A prosthetic foot lands on the rear end of a flat leaf spring, and this part turns that end into a heel. The leaf is 40 mm wide and 4.5 thick, and slopes down to the rear at 27 degrees. It has two 3.4 mm holes, 5.3 mm from its end and 26 mm apart.

The heel takes 850 N from the wearer, at an angle to the floor that changes as the shank rolls forward and the leaf bends by up to 9 degrees. A rubber tread will be glued round the outside. The pad must come off with hand tools. Indoor treadmill use, five a year.

The contact angle keeps changing, so the pad is round: a cylinder of 11.8 mm radius, as wide as the leaf and centred on the leaf's end. It then meets the floor alike as it rolls.

A 4.7 mm slot takes the leaf and stops just behind its end. The load's line passes through that end, so I count only the first 5 mm of the 40 mm wide jaw: 850 / 200 = 4.25 MPa, which ABS carries.

Two M3 screws clamp the jaws through the leaf's holes. Their heads sink into 6.5 mm counterbores above. Below, a flat pocket takes the nuts, and its rear wall, 2.9 mm behind the screws, keeps a 5.5 mm nut from turning.

For five a year I print it. It stands on its end, so that the layers run round the slot and opening the jaws doesn't peel them apart.

CAD program (OpenSCAD, mm):

```openscad
// Heel pad, drawn with the leaf level and not at its slope.
//
// The origin is the middle of the leaf's end; x runs forward along the leaf, and z up from it.

$fn = 96;

HEEL_W = 40;
HEEL_T = 4.5;
HEEL_R = 11.8;
PAD_SCREW_S = 5.3;
PAD_SCREW_Y = 13;
PAD_JAW = 3;
PAD_NUT_DROP = 4.4;

eps = 0.01;

// The side view: x forward, y up.
module side_profile() {
    difference() {
        circle(HEEL_R);
        translate([-0.2, -(HEEL_T + 0.2) / 2])
            square([2 * HEEL_R, HEEL_T + 0.2]);
        translate([PAD_SCREW_S - 2.9, -HEEL_T / 2 - PAD_NUT_DROP - HEEL_R])
            square(HEEL_R);  // holds the nuts
    }
}

// A screw's hole, with room for its head above z = 0.
module screw_hole() {
    translate([0, 0, -2 * HEEL_R])
        cylinder(r = 1.75, h = 2 * HEEL_R + eps);
    cylinder(r = 3.25, h = HEEL_R);
}

difference() {
    rotate([90, 0, 0])
        linear_extrude(HEEL_W, center = true)
            side_profile();
    for (sign = [-1, 1])
        translate([PAD_SCREW_S, sign * PAD_SCREW_Y, HEEL_T / 2 + PAD_JAW])
            screw_hole();
}
```
